- Brings the left hip of a walking toy back to its middle from 18° either way.
- Torque wanted: about 0.05 N m at the middle, 0.15 N m at 18°.
- Datum: the hip axis. The spring goes round a turning hub of 15.6 mm.
- Along the axis it has 4.6 mm, between a pushrod's foot and a fixed collar.
- A 4 mm pin on the hub's lever lies 13 mm behind the axis and swings with the leg.
- A fixed rib, also 4 mm high, begins 17.5 mm behind the axis, in line with the pin at the middle position.
- The housing is wider above the pin than below it at the outboard end.
- Dry indoor use, with many thousands of strides.
- 100,000 a year.

One spring works both ways if its two legs straddle pin and rib together: whichever way the hip turns, the pin lifts one leg while the rib holds the other. The legs reach 19 mm from the axis, 1.5 mm past the rib's edge, and they cross, so spreading them winds the coil up.

The wire is 1.4 mm music wire, formed on a spring coiler. Two turns at 1.45 mm pitch take about 4.3 mm of the 4.6 mm. The 16.4 mm inside diameter, as drawn 6° off the middle, clears the hub by 0.4 mm a side, and by about 0.25 mm when the coil is wound tighter at 18°.

Wound with 10° of preload, it is turned 28° at the end, which I estimate at 0.15 N m. That is 11.5 N at the pin; on the coil's far side, 21.9 mm away, it makes 253 N mm, or about 940 MPa. The coil's curvature raises it to about 1000 MPa at the inside. Music wire of this size breaks at about 2100 MPa, but over some 100,000 strides a torsion spring should use only about half of that, 1100 MPa. So it holds, with about a tenth to spare.

The coil is right-handed, which puts the outboard leg on top, where there is room.

The part in CadQuery (millimetres):

```python
"""Centring spring, drawn as fitted, with the hip 6° off its middle.

Free, as it leaves the coiler, its coil turns through 709°, which is 16° less than drawn, and is 16.8 mm wide inside.
The hip axis is z, which points outboard; +x points behind and +y up.
"""

import math
import cadquery as cq

STRIDE = 6
ROD_PIN_D = 4
SCISSOR_WIRE = 1.4
SCISSOR_R = 8.9
SCISSOR_BEND = 2.8
SCISSOR_PITCH = 1.45
SCISSOR_TIP = 19
SCISSOR_TURNS = 2


def polar(r, angle):
    return r * math.cos(math.radians(angle)), r * math.sin(math.radians(angle))


def scissor_wire():
    """Of a centring spring: half the gap between its legs, the length and the bend of a leg, and the angle of its coil, as the stride spreads it."""
    half = (ROD_PIN_D + SCISSOR_WIRE) / 2
    lean = math.degrees(math.asin((half - SCISSOR_BEND) / (SCISSOR_R + SCISSOR_BEND)))
    return half, SCISSOR_TIP - polar(SCISSOR_R + SCISSOR_BEND, lean)[0], 90 + lean, 360 * SCISSOR_TURNS + 2 * lean + STRIDE


def scissor_path():
    """Along z: the coil and two legs toward +x, which cross over, so that spreading them winds it up."""
    _, length, bend, coil = scissor_wire()
    helix = cq.Wire.makeHelix(SCISSOR_PITCH, SCISSOR_PITCH * coil / 360, SCISSOR_R)
    turn = helix.rotate(cq.Vector(0, 0, 0), cq.Vector(0, 0, 1), 180 * SCISSOR_TURNS - coil / 2).Edges()[0]
    legs = []
    for end, side in ((0, -1), (1, 1)):
        start, way = turn.positionAt(end), turn.tangentAt(end) * side
        frame = cq.Plane(origin=start, xDir=way, normal=way.cross(cq.Vector(start.x, start.y, 0)))  # its y points away from the coil's axis
        knee = [frame.toWorldCoords((x, SCISSOR_BEND + y)) for x, y in (polar(SCISSOR_BEND, k * bend / 2 - 90) for k in range(3))]
        tip = knee[-1] + cq.Edge.makeThreePointArc(*knee).tangentAt(1) * length
        legs.append([cq.Edge.makeThreePointArc(*knee[::side]), cq.Edge.makeLine(*[knee[-1], tip][::side])][::side])
    return cq.Wire.assembleEdges([*legs[0], turn, *legs[1]])


path = scissor_path()
spring = (
    cq.Workplane(cq.Plane(origin=path.positionAt(0), normal=path.tangentAt(0)))
    .circle(SCISSOR_WIRE / 2)
    .sweep(path, transition="transformed")
)

result = spring
```
